Two matched angular contact bearings carry the front of an 18,000 rpm spindle. This ring keeps their outer rings apart, while a second ring does the same for the inner rings.
- Bearing seat: bore 47.006 mm; the spacer must slide in by hand.
- Outer rings: 47 mm outside, with flat end faces from 40 mm across outward.
- Inner spacer: 31 mm outside, nominally 6 mm long, turning with the shaft inside this one.
- Both spacers must be equally long, because any difference changes the bearings' light preload of 100 N.
- A threaded cap clamps the stack from the front. With bearings of full width it stops 0.4 mm short of the seat's front face; a matched pair may be up to 0.5 mm under its 24 mm.
- Greased for life, so no loose particles.
- 3,000 a year.

Length is the one size that matters here: it has to equal the inner spacer's and stay there under clamping. So the ring is made of the bearings' own steel, 100Cr6, turned from tube, hardened, and ground on its faces together with its partner.

A length of 6 mm suits only a pair less than 0.4 mm under its full width. With a pair 0.5 mm under, the cap would meet the seat 0.1 mm before it reached the outer rings, and they would stay loose. Both spacers are therefore turned long enough to finish at 6.5 mm, and ground together to 6 mm plus what their measured pair lacks. The inner spacer's designer is asked for the same turned length and chamfers. The program draws the ring for a pair of full width; `PAIR_LACKS` sets it for any other.

The outside is 46.95 mm, which leaves about 0.03 mm a side in the seat. It slides in without tilting much and does not need to centre anything. The bore is 41 mm: that puts nearly the whole width of the ring on the bearings' flat faces and leaves 5 mm all round the turning inner spacer.

All edges keep a chamfer of at least 0.3 mm, so that no burr can hold the faces apart or break off into the grease. Grinding from 6.5 mm to 6 mm takes 0.25 mm off each face, which would leave only 0.05 mm of a 0.3 mm chamfer. The chamfers are therefore turned to measure 0.55 mm at 6.5 mm, and both faces are ground by the same amount.

CAD program (CadQuery, mm):

```python
"""Outer spacer."""

import cadquery as cq

SPACER_L = 6  # for a bearing pair of full width
PAIR_LACKS = 0  # what the measured pair is under its 24 mm, up to 0.5
OUTER_SPACER = (41, 46.95)
SPACER_EDGE = 0.3 + PAIR_LACKS / 2  # turned for 6.5 long; grinding takes the same off each face


def ring(inner, outer, length, edge):
    return (
        cq.Workplane("XY")
        .circle(outer / 2)
        .circle(inner / 2)
        .extrude(length)
        .faces("<Z or >Z")
        .edges()
        .chamfer(edge)
    )


result = ring(*OUTER_SPACER, SPACER_L + PAIR_LACKS, SPACER_EDGE)
```
